The lit peak of a toy quadcopter needs a clear cover that lets out the light of one LED and keeps the lamp disc in place.
- Datum: the craft's upright axis, heights from the floor.
- It stands in a round recess, 16.7 mm across, floor at 44.2, rim at 47.5.
- The lamp disc, 16.2 across and 0.8 thick, lies loose on that floor. Disc and floor each have two opposite openings, 3.6 wide, at the edge; those in the floor end at radius 8.3.
- Below each opening a rib stands out from radius 8.35; its underside, at 40.6, can be caught.
- Assembled once, from above, without tools or glue.
- It is the highest point, so a 50 g craft that lands upside down lands on it.
- Quantity: 100,000 a year.

A clear part that takes the craft's weight in a crash and also has to snap in points to polycarbonate, injection moulded in polished halves. The cap is 16.4 mm across and about 1 mm thick, and rises to 50.5 mm. Its skirt ends 0.05 mm above the lamp disc, so snapping the cap in traps the disc without pressing it. When the craft lands upside down, the skirt closes that gap and the load goes through the disc's edge into the floor of the recess, so that edge must stay free of parts.

Two legs, 3 mm wide, go down through the openings and catch 0.35 mm under the ribs, with 0.2 mm of play. Their barbs stand out to radius 8.7, so the openings bend each leg in by 0.4 mm. A leg is 4.65 mm long to its barb and 1.04 thick, so snapping in strains it 1.5 x 1.04 x 0.4 / 4.65² = 2.9%, which polycarbonate stands for a single assembly. The legs' sides taper by 3.5° so that the mould halves can slide past each other there. A 3.4 mm pip on the crown takes the gate, where its mark looks like part of the shape.

CAD program (CadQuery, mm):

```python
"""Dome."""

import math

import cadquery as cq

SHUT_OFF = 3.5  # degrees; where the halves of a mould slide onto each other
CRATER_R = 8.35
CRATER_FLOOR = 44.2
DOME_R, DOME_T, DOME_RIM, DOME_TOP, DOME_PIP_D = 8.2, 1.05, 47.8, 50.4, 3.4
LEG_W, LEG_BARB, LEG_CATCH, LEG_PLAY = 3.0, 0.35, 40.6, 0.2
BOARD_T = 0.8

DOME_FOOT = CRATER_FLOOR + BOARD_T + 0.05


def leg_flanks():
    start, end = DOME_FOOT + 0.5, LEG_CATCH - 2
    top = LEG_W / 2
    bottom = top - (start - end) * math.tan(math.radians(SHUT_OFF))
    return (
        cq.Workplane("YZ")
        .polyline([(-top, start), (-bottom, end), (bottom, end), (top, start)])
        .close()
        .extrude(15, both=True)
    )


catch, ledge, tip = CRATER_R + LEG_BARB, LEG_CATCH - LEG_PLAY, LEG_CATCH - 1.6

dome = (
    cq.Workplane("XZ")
    .moveTo(DOME_R, DOME_RIM - 0.3)
    .lineTo(DOME_R, DOME_FOOT)
    .lineTo(DOME_R - DOME_T, DOME_FOOT)
    .lineTo(DOME_R - DOME_T - 0.05, DOME_RIM - 0.8)
    .radiusArc((1, DOME_TOP - DOME_T - 0.1), -12)
    .lineTo(0, DOME_TOP - DOME_T - 0.1)
    .lineTo(0, DOME_TOP + 0.15)
    .lineTo(DOME_PIP_D / 2 - 0.25, DOME_TOP + 0.15)
    .lineTo(DOME_PIP_D / 2, DOME_TOP - 0.1)
    .radiusArc((DOME_R - 0.5, DOME_RIM), 13)
    .lineTo(DOME_R - 0.3, DOME_RIM)
    .close()
    .revolve(360, (0, 0, 0), (0, 1, 0))
)

legs = (
    cq.Workplane("XZ")
    .polyline([
        (DOME_R - DOME_T, DOME_FOOT),
        (DOME_R - DOME_T + 0.06, tip),
        (DOME_R - 0.1, tip),
        (catch, ledge - 0.3),
        (catch, ledge),
        (DOME_R + 0.05, ledge),
        (DOME_R, DOME_FOOT),
    ])
    .close()
    .revolve(360, (0, 0, 0), (0, 1, 0))
    .intersect(leg_flanks())
)

result = dome.union(legs)
```
